Operators start and stop a benchtop robot at a housing on the front of its base. Design that housing; 400 a year.

Datum: the base's front face, x to the operator's right from the middle, y up from the bench, z outward.

- Held by M4 screws into the base at x ±231, y 40 and 80, driven from the front.
- Room: x ±260, y 5 to 127, z up to 65. A 440 wide opening in the base lies behind.
- On a face tilted up to the operator: stop button, thread 22, at x −185; start button, 19, at x 190; two keys, 12, at x −72; two lamps, 8, at x 145; both pairs 22 apart up the slope. Display window 30 x 22 at x −112, M3 screws 21 to each side.
- On the front: D-sub sockets, 9 poles at (−135, 68) and 25 poles at (−124, 42).
- The stop button is struck by hand. Flame-retardant, and no sharp edges.

A rounded box with a sloping top, bosses and ribs would take many pieces in sheet, so I mould it in one, in flame-retardant ABS with a 3 mm wall. It is 496 mm wide and 58 mm deep, and opens toward the base. With 1° of draft it leaves the mould along z.

The holes in the slope point in another direction and would need moving cores. At 400 a year I mould the top closed and mill the openings on an angle plate. Each control gets 0.3 mm over its thread.

The screws sit at the bottom of 9.5 mm wells, on a 3 mm floor against the base, so they clamp solid plastic and don't bend the front wall. Two ribs, at x −205 and −163, flank the stop button and stiffen the slope where it is struck. Four more cross the front wall. Ribs are 2 mm thick, thinner than the wall, to limit sink marks. The top and bottom edges are R5 outside and R2 inside, which keeps the wall even.

CAD program (FreeCAD, mm):

```python
"""Pod."""

import math
import FreeCAD as App
import Part
from FreeCAD import Vector

CLEAR = {2.5: 2.9, 3: 3.4, 4: 4.5, 5: 5.5, 6: 6.6, 8: 9}
EAST = Vector(1, 0, 0)


def grid(xs, ys, z=0):
    return [(x, y, z) for x in xs for y in ys]


def row(count, pitch, middle=0):
    return [middle + (k - (count - 1) / 2) * pitch for k in range(count)]


def level(points, z):
    return [Vector(x, y, z) for x, y, *_ in points]


def moved(step, points):
    return [(x + step[0], y + step[1], z) for x, y, z in points]


def both(v):
    return (-v, v)


DRAFT = 1  # degrees
TRAY_W = 496
TRAY_Z = 11
DSUB = {9: 25, 25: 47.04, 37: 63.5}  # IEC 60807: pins, and the distance between the lock screws
DSUB_CUT, LOCK_SCREW_HOLE = (5.2, 11.2), 3.2  # the opening: shorter than that distance by, and height


def lock_screws(sockets, z):
    return [(x + side, y, z) for pins, x, y in sockets for side in both(DSUB[pins] / 2)]


POD_D, POD_TOP, POD_BROW, POD_WALL, POD_R, POD_EDGE = 58, 125, 97, 3, 14, 5
POD_FIXINGS, WELL_D = grid(both(231), (40, 80)), 9.5
POD_RIBS, POD_RIB, POD_RIB_H, POD_RIB_END = (-205, -163, -40, 50, 120, 208), 2, 7, 8  # the first two stiffen the slope beside the stop button
POD_SOCKETS = [(9, -135, 68), (25, -124, 42)]
SLOPE = App.Placement(
    Vector(0, (POD_TOP + POD_BROW) / 2, POD_D / 2),
    App.Rotation(EAST, -math.degrees(math.atan2(POD_D, POD_TOP - POD_BROW))),
)  # the pod's sloping top
STOP_BUTTON_AT, START_AT, KEYS, LAMPS = (-185, 0), (190, 0), grid((-72,), both(11)), grid((145,), both(11))
STOP_BUTTON_D, START_D, KEY_D, LAMP_D, PANEL_PLAY = 22, 19, 12, 8, 0.3  # their threads, and how much larger each hole is
DISPLAY_AT = (-112, 0)
DISPLAY_WINDOW = (30, 22)
WINDOW_CORNER = 2
DISPLAY_FIXINGS = grid(both(21), (0,))


def rod(d, low, high, at):
    return [Part.makeCylinder(d / 2, high - low, p) for p in level(at, low)]


def patch(xs, ys, r, low, high):
    """A block with rounded upright edges."""
    block = Part.makeBox(xs[1] - xs[0], ys[1] - ys[0], high - low, Vector(xs[0], ys[0], low))
    upright = [e for e in block.Edges if e.BoundBox.ZLength > (high - low) / 2]
    return block.makeFillet(r, upright)


def outline(corners):
    """A face through corners (x, y), or (x, y, radius) where they are rounded."""
    points = level(corners, 0)
    bends = []
    for k, corner in enumerate(corners):
        p = points[k]
        if len(corner) < 3:
            bends.append([p])
            continue
        r = corner[2]
        back = (points[k - 1] - p).normalize()
        ahead = (points[(k + 1) % len(points)] - p).normalize()
        half = back.getAngle(ahead) / 2
        reach = r / math.tan(half)
        middle = p + (back + ahead).normalize() * (r / math.sin(half) - r)
        bends.append([p + back * reach, middle, p + ahead * reach])
    edges = []
    for k, bend in enumerate(bends):
        edges.append(Part.LineSegment(bends[k - 1][-1], bend[0]).toShape())
        if len(bend) > 1:
            edges.append(Part.Arc(*bend).toShape())
    return Part.Face(Part.Wire(edges))


def along_y(corners):
    """A prism from y = 0 to the pod's top, its corners given as (x, z)."""
    upright = App.Placement(Vector(0, 0, 0), App.Rotation(EAST, 90))
    return outline(corners).transformed(upright.toMatrix()).extrude(Vector(0, POD_TOP, 0))


def along_x(corners):
    """A prism right across the pod, its corners given as (y, z)."""
    sideways = App.Placement(Vector(-TRAY_W, 0, 0), App.Rotation(Vector(1, 1, 1), 120))
    return outline(corners).transformed(sideways.toMatrix()).extrude(Vector(2 * TRAY_W, 0, 0))


def pod_body(wall):
    """The pod's outside, or with a wall the room in it."""
    lean, depth, half = POD_D * math.tan(math.radians(DRAFT)), POD_D - wall, TRAY_W / 2 - wall
    fall = (POD_TOP - POD_BROW) / POD_D
    top = POD_TOP - wall * math.hypot(1, fall)
    body = along_y([(-half, 0), (half, 0), (half - lean, depth, POD_R - wall), (lean - half, depth, POD_R - wall)])
    side = along_x([(TRAY_Z + wall, 0), (top, 0), (top - fall * POD_D, POD_D), (TRAY_Z + wall + lean, POD_D)])
    body = body.common(side)
    bottom, *_, slope = sorted(body.Faces, key=lambda f: f.CenterOfMass.y)
    edges = [e for face in (bottom, slope) for e in face.Edges if e.CenterOfMass.z > 1]
    return body.makeFillet(POD_EDGE - wall, edges)  # the wall stays even round these edges


def pod_wells(wall):
    """The four screw wells, or with a wall the bosses round them."""
    floor = 0 if wall else POD_WALL
    r = WELL_D / 2 + wall
    return Part.makeCompound([
        Part.makeCone(r, r + POD_D * math.tan(math.radians(DRAFT)), POD_D, p)
        for p in level(POD_FIXINGS, floor)
    ])


def pod_ribs():
    """Low ribs across the front wall, which run out along the bottom and the slope."""
    fall, front = (POD_TOP - POD_BROW) / POD_D, POD_D - POD_WALL
    crest, low, top = front - POD_RIB_H, TRAY_Z + POD_WALL, POD_TOP - POD_WALL * math.hypot(1, fall)
    hollow = along_x([
        (0, -1),
        (POD_TOP, -1),
        (top - fall * POD_RIB_END, POD_RIB_END),
        (top - fall * crest - POD_RIB_H, crest, 5),
        (low + POD_RIB_H, crest, 5),
        (low, POD_RIB_END),
    ])
    wide = POD_RIB / 2
    narrow = wide - front * math.tan(math.radians(DRAFT / 2))
    ribs = [along_y([(x - narrow, 0), (x + narrow, 0), (x + wide, front), (x - wide, front)]) for x in POD_RIBS]
    return Part.makeCompound([rib.cut(hollow) for rib in ribs])


def pod_room():
    room = pod_body(POD_WALL).cut(pod_wells(POD_WALL - 0.5))
    roots = [
        e
        for f in room.Faces if isinstance(f.Surface, Part.Cone)
        for e in f.Edges if e.CenterOfMass.z > POD_D - POD_R
    ]
    room = room.makeFillet(POD_WALL / 3, roots)  # roots of the bosses
    return room.cut(pod_ribs())


def pod_front_openings():
    low = POD_D - POD_WALL
    openings = [
        patch(row(2, DSUB[pins] - DSUB_CUT[0], x), row(2, DSUB_CUT[1], y), 1.5, low, POD_D)
        for pins, x, y in POD_SOCKETS
    ]
    openings += rod(LOCK_SCREW_HOLE, low, POD_D, lock_screws(POD_SOCKETS, 0))
    return Part.makeCompound(openings)


def pod_slope_openings():
    openings = []
    for d, at in ((STOP_BUTTON_D, [STOP_BUTTON_AT]), (START_D, [START_AT]), (KEY_D, KEYS), (LAMP_D, LAMPS)):
        openings += rod(d + PANEL_PLAY, -POD_WALL, 0, at)
    openings += rod(CLEAR[3], -POD_WALL, 0, moved(DISPLAY_AT, DISPLAY_FIXINGS))
    x, y = DISPLAY_AT
    openings.append(patch(row(2, DISPLAY_WINDOW[0], x), row(2, DISPLAY_WINDOW[1], y), WINDOW_CORNER, -POD_WALL, 0))
    return Part.makeCompound(openings).transformed(SLOPE.toMatrix())


pod = pod_body(0)
pod = pod.cut(pod_room())
pod = pod.cut(pod_wells(0))
pod = pod.cut(Part.makeCompound(rod(CLEAR[4], 0, POD_WALL, POD_FIXINGS)))
pod = pod.cut(pod_front_openings())
pod = pod.cut(pod_slope_openings())

result = pod.removeSplitter()
Part.show(result)
```
